Six split clamps on a bag gripper grip two octagonal aluminium booms, 48 mm across flats with 6 mm corner radii. This part is the loose half. Measured from the boom's axis, the fixed half is 50 mm long and 76 mm wide, ends 1 mm short of the axis, and has four M8 threads at ±12.5 mm along the boom and ±30 mm across it. On the sliding clamps the joint must hold its place and resist about 85 N m of twist round the boom, yet slide by hand once the screws are slackened. Screw heads may not hang below the part. Yearly need: 600, for a dusty indoor cell.

Twist is held by shape, so the seat follows the octagon. If all its faces touched, small errors would decide which ones gripped. I relieve the faces square to the clamp by 0.3 mm, and the cap bears only on the boom's two slanted faces, which centre it like a vee.

The cap also ends 1 mm short of the axis. That leaves a 2 mm gap between the halves, so the screws always squeeze the boom. At 12 N m each M8 pulls about 12 / (0.2 × 0.008) = 7.5 kN. The heads sink into 14 mm counterbores, 13.3 mm deep.

The body is 50 × 76 mm and reaches 31 mm from the axis, which leaves 6.7 mm under the boom. The lower corners are bevelled 10 × 8 mm, and a 6 mm hole runs through the middle. It is milled from 6061-T6 and anodised black.

CAD program (FreeCAD, mm):

```python
"""Boom clamp cap."""

import math

import FreeCAD as App
import Part
from FreeCAD import Vector

CLEARANCE = {4: 4.5, 5: 5.5, 6: 6.6, 8: 9, 10: 11}
BOOM_AF = 48
CLAMP_L, CLAMP_W, CLAMP_H, CLAMP_GAP = 50, 76, 31, 2
CLAMP_BEVEL = (10, 8)
SEAT_RELIEF, SEAT_R = 0.3, 6.5  # the clamp bears on the boom's four slanted faces
PINCH_X, PINCH_Y, PINCH_CBORE, PINCH_SEAT = 12.5, 30, 14, 17.7
CLAMP_EYE = 6
PINCH_HOLES = [(x * PINCH_X, y * PINCH_Y) for x in (-1, 1) for y in (-1, 1)]


def prism(corners):
    """A solid as long as the clamp, along X, from (y, z) corners."""
    points = [Vector(-CLAMP_L / 2, y, z) for y, z in corners]
    face = Part.Face(Part.makePolygon(points + points[:1]))
    return face.extrude(Vector(CLAMP_L, 0, 0))


def octagon(flats, slants):
    """Corners of an octagon with these distances across its square and its slanted faces."""
    a, b = flats / 2, slants / math.sqrt(2) - flats / 2
    return [(a, b), (b, a), (-b, a), (-a, b), (-a, -b), (-b, -a), (b, -a), (a, -b)]


side, (across, high) = CLAMP_W / 2, CLAMP_BEVEL
cap = prism([(side, -CLAMP_GAP / 2), (-side, -CLAMP_GAP / 2), (-side, high - CLAMP_H), (across - side, -CLAMP_H),
             (side - across, -CLAMP_H), (side, high - CLAMP_H)])

seat = prism(octagon(BOOM_AF + 2 * SEAT_RELIEF, BOOM_AF))
seat = seat.makeFillet(SEAT_R, [e for e in seat.Edges if e.BoundBox.XLength > CLAMP_L / 2])
cap = cap.cut(seat)

for x, y in PINCH_HOLES:
    bottom = Vector(x, y, -CLAMP_H)
    cap = cap.cut(Part.makeCylinder(CLEARANCE[8] / 2, CLAMP_H, bottom))
    cap = cap.cut(Part.makeCylinder(PINCH_CBORE / 2, CLAMP_H - PINCH_SEAT, bottom))
cap = cap.cut(Part.makeCylinder(CLAMP_EYE / 2, CLAMP_H, Vector(0, 0, -CLAMP_H)))

result = cap
Part.show(result)
```
